Four transistors are soldered under an inverter's circuit board and pressed onto a heat sink. This part keeps them in line, and lets board, transistors, insulating plate and two spring clips be lifted as one.

- Datum: the row's middle on the sink; z toward the board, which fills z = 11 to 13.
- Cases: TO-247, 16 x 21 mm at x = ±12.5 and ±37.5, y = -7 to 14, z = 1 to 6. They enter from the sink's side, leads first.
- Leads: three a case, 1.3 mm wide, 5.45 mm apart, rising at y = -12. Within 4.5 mm of the case the middle one is up to 3.4 mm wide, and the outer two up to 2.4 mm.
- Plate: 105 x 38 x 1 mm, centred on y = 2, with heat-conducting paste on both faces.
- Clips: at x = ±25, 0.8 mm thick, with 2.8 mm eyes at y = 21 and fingers 16.8 mm apart at y = 5.
- Holes of 3.5 mm: sink (±43.75, -20), 3 deep; board (-49.5, 8).
- Opening round it: 109.5 x 47 mm.
- Conditions: 1,100 V, sink at 70 °C; no clamping force through the part.
- Quantity: 60,000 a year.

Everything under the board must come away with it, yet nothing may hold the cases off the sink. So the frame is loosely captive. A yoke crosses above the four cases, with 0.2 mm of air over them and 0.2 mm under the board.

It is moulded in flame-retardant, glass-filled PBT, which insulates and keeps its shape at 70 °C. The base is 108 x 45.5 x 2.6 mm. A recess 1.1 mm deep takes the plate with 0.3 mm of play all round. Only the paste holds the plate to the cases. A common paste on both faces serves on the way in, but on the way out the plate may stay on the sink, where such paste grips 3,990 mm² against 1,344 mm² on the cases. The frame cannot reach under it, as the plate must lie flat on the sink. So the plate's designer is asked for two pastes. Toward the cases it is a two-part, heat-conducting silicone adhesive that holds at least 1 MPa, and sets at room temperature while the clips press the cases down. Toward the sink it is a paste that stays soft, printed only under the cases, so that the leads need pull no more than 1,344 mm² free. A soft film lets go at about the air's pressure, 0.1 MPa: that is 134 N, or 399 N if it has spread under the whole plate. The silicone bears 1,344 N, so the plate comes away with the cases. A plate left behind, as when the board is lifted before the silicone has set, must be pushed against one long side of the opening, which bares 9 mm of the sink along the other, and levered up from there with a plastic blade. If still whole, it is put back into the recess with both pastes fresh before the board returns; a cracked one must be replaced, and if the silicone has set, first prised off the cases. Case pockets and lead slots open toward the sink, so that the transistors can follow the frame onto the board. Slots 1.8 mm wide pass only the leads' narrow ends: next to the case the middle lead measures up to 3.4 mm and the outer two 2.4 mm. So the slots are 3.8 and 2.8 mm wide from the case to y = -11.7, which leaves 0.2 mm on each side. Comb teeth centred on the rising leads would reach y = -11.2, and foul the wide parts by 0.3 mm. They stand 0.6 mm further back, from y = -11.8, and so clear them by 0.3 mm.

A 2.4 mm pin passes through each clip's eye and ends 0.2 mm below the board, so the clip cannot slip off. A keeper 16.2 mm wide between the fingers stops it turning. Comb teeth stand between and beside the leads.

Two 3 mm pegs find the sink. A tapered pilot through the board places the frame until the leads are in.

The model, in CadQuery:

```python
"""Bridge frame. Its pilot places it on the power board until the leads are in."""

from math import radians, tan
import cadquery as cq

BOSS_DRAFT = 3
PLASTIC_DRAFT = 1
PLASTIC_R = 0.6
TUB_BACK = 96
BOARD_DEPTH = 85
DEVICE_PITCH = 25
DEVICE_W = 16
DEVICE_L = 21
DEVICE_T = 5
DEVICE_HOLE_IN = 6
DEVICE_Y = 8
LEAD_PITCH = 5.45
LEAD_REACH = 20
SHOULDER_PASS, SHOULDER_L, COMB_BACK = (3.8, 2.8), 4.7, 0.6  # within 4.5 of the case the middle lead is up to 3.4 wide, the outer two 2.4
ALUMINA_L, ALUMINA_T, ALUMINA_MARGIN = 38, 1, 7  # from a case over the plate's edge to the sink it is 8, for 1100 V
FRAME_L = 45.5
FRAME_H = 2.6
FRAME_RIM = 1.2
FRAME_PEG = (3, 2.5)
FRAME_PEG_Y = -20
PLATE_PLAY, CASE_POCKET_PLAY, COMB_W, COMB_T, COMB_TOP, LEAD_PASS = 0.3, 0.1, 3.2, 1.6, 8, 1.8
YOKE_Y, KEEPER_Y, KEEPER_W, FRAME_FLOAT = -5, 5, 16.2, 0.2
PILOT_D, PILOT_TOP, PILOT_AT = 3.5, 18, (-49.5, 8)
CLIP_PIN_D = 2.4
CLIP_PIN_Y = 21


def in_row(count, y, pitch=DEVICE_PITCH, x=0):
    """The places of a row of power devices, or of their parts, about its middle."""
    return [(x + (k - (count - 1) / 2) * pitch, y) for k in range(count)]


def plate_width(count):
    return (count - 1) * DEVICE_PITCH + DEVICE_W + 2 * ALUMINA_MARGIN


def frame_width(count):
    return plate_width(count) + 2 * (PLATE_PLAY + FRAME_RIM)


def frame_pegs(count):
    return [(s * (count - 0.5) * DEVICE_PITCH / 2, FRAME_PEG_Y) for s in (-1, 1)]


ALUMINA_Y = DEVICE_Y + DEVICE_HOLE_IN + ALUMINA_MARGIN - ALUMINA_L / 2
YOKE_SOLE, YOKE_TOP = ALUMINA_T + DEVICE_T + FRAME_FLOAT, TUB_BACK - BOARD_DEPTH - FRAME_FLOAT


def placed(body, points):
    """Copies of a body at the points."""
    return cq.Workplane("XY").pushPoints(points).eachpoint(lambda loc: body.val().moved(loc))


def drafted(w, h, r, z0, z1, slope, grow=0):
    """A rounded block from z0 to z1, grown all round, narrowing by the slope on its way."""
    outline = cq.Sketch().rect(w + 2 * grow, h + 2 * grow).vertices().fillet(r + grow)
    plane = cq.Plane(origin=(0, 0, z0), xDir=(1, 0, 0), normal=(0, 0, z1 - z0))
    return cq.Workplane(plane).placeSketch(outline).extrude(abs(z1 - z0), taper=slope)


def turned(*profile):
    """A body of revolution about Z through the corners (radius, z)."""
    return cq.Workplane("XZ").polyline(profile).close().revolve(360, (0, 0, 0), (0, 1, 0))


def post(d, z0, z1, slope=0):
    """A round pin or bore from z0 to z1."""
    return turned((0, z0), (d / 2, z0), (d / 2 - abs(z1 - z0) * tan(radians(slope)), z1), (0, z1))


def boss(d, z0, z1, slope, r):
    """A round boss that stands on a wall at z0, with a radius at its foot."""
    rim, sunk = d / 2 + r + 0.1, z0 - 0.3
    body = turned((0, sunk), (rim, sunk), (rim, z0), (d / 2, z0), (d / 2 - (z1 - z0) * tan(radians(slope)), z1), (0, z1))
    # by radius the edges are the top, the foot and the rim
    return body.edges(cq.selectors.RadiusNthSelector(1)).fillet(r)


def plate_recess(count):
    recess = drafted(plate_width(count), ALUMINA_L, 0.5, 0, ALUMINA_T + 0.1, PLASTIC_DRAFT, PLATE_PLAY)
    return recess.translate((0, ALUMINA_Y, 0))


def device_frame(count):
    """Comes with the power board: its yoke and keepers lie loosely between the soldered cases and the board.

    Its recess places the plate, a pin and a keeper hold each clip under the board's holes for its screws, and two pegs find the sink.
    """
    comb = drafted(COMB_W, COMB_T, 0.4, FRAME_H, COMB_TOP, PLASTIC_DRAFT)
    combs = [p for x, y in in_row(count, DEVICE_Y - LEAD_REACH - COMB_BACK) for p in in_row(4, y, LEAD_PITCH, x)]
    yoke = drafted(plate_width(count), COMB_T, 0.4, FRAME_H, YOKE_TOP, PLASTIC_DRAFT)
    keeper = drafted(KEEPER_W, COMB_T, 0.4, FRAME_H, YOKE_TOP, PLASTIC_DRAFT)
    clip_pin = boss(CLIP_PIN_D, FRAME_H, YOKE_TOP, PLASTIC_DRAFT, PLASTIC_R / 2)
    peg = post(FRAME_PEG[0], 0, -FRAME_PEG[1], PLASTIC_DRAFT)

    # The pockets of a row's cases and the slots for their leads, which are all open to the back.
    case = drafted(DEVICE_W, DEVICE_L, 0.2, YOKE_SOLE, ALUMINA_T, -BOSS_DRAFT, CASE_POCKET_PLAY)
    lead = drafted(LEAD_PASS, 6 + LEAD_PASS, 0.4, FRAME_H, ALUMINA_T, -BOSS_DRAFT)
    leads = [p for x, y in in_row(count, DEVICE_Y - LEAD_REACH + 3) for p in in_row(3, y, LEAD_PITCH, x)]
    # Wider slots for the leads' shoulders, centred on the case's edge: their inner halves lie in its pocket.
    middle, outer = (drafted(w, 2 * SHOULDER_L, 0.4, FRAME_H, ALUMINA_T, -BOSS_DRAFT) for w in SHOULDER_PASS)
    middles = in_row(count, DEVICE_Y + DEVICE_HOLE_IN - DEVICE_L)
    outers = [p for x, y in middles for p in in_row(2, y, 2 * LEAD_PITCH, x)]

    return (
        drafted(frame_width(count), FRAME_L, 2, 0, FRAME_H, PLASTIC_DRAFT)
        .union(placed(comb, combs))
        .union(yoke.translate((0, YOKE_Y, 0)))
        .union(placed(keeper, in_row(count // 2, KEEPER_Y, 2 * DEVICE_PITCH)))
        .union(placed(clip_pin, in_row(count // 2, CLIP_PIN_Y, 2 * DEVICE_PITCH)))
        .union(placed(peg, frame_pegs(count)))
        .faces("<Z")
        .edges()
        .chamfer(PLASTIC_R)
        .cut(plate_recess(count))
        .cut(placed(case, in_row(count, DEVICE_Y + DEVICE_HOLE_IN - DEVICE_L / 2)))
        .cut(placed(lead, leads))
        .cut(placed(middle, middles))
        .cut(placed(outer, outers))
    )


r = PILOT_D / 2
pilot = boss(PILOT_D, FRAME_H, PILOT_TOP, 0.6, PLASTIC_R)
frame = device_frame(4).union(placed(pilot, [PILOT_AT])).faces(">Z").edges().chamfer(0.6 * r)

result = frame
```
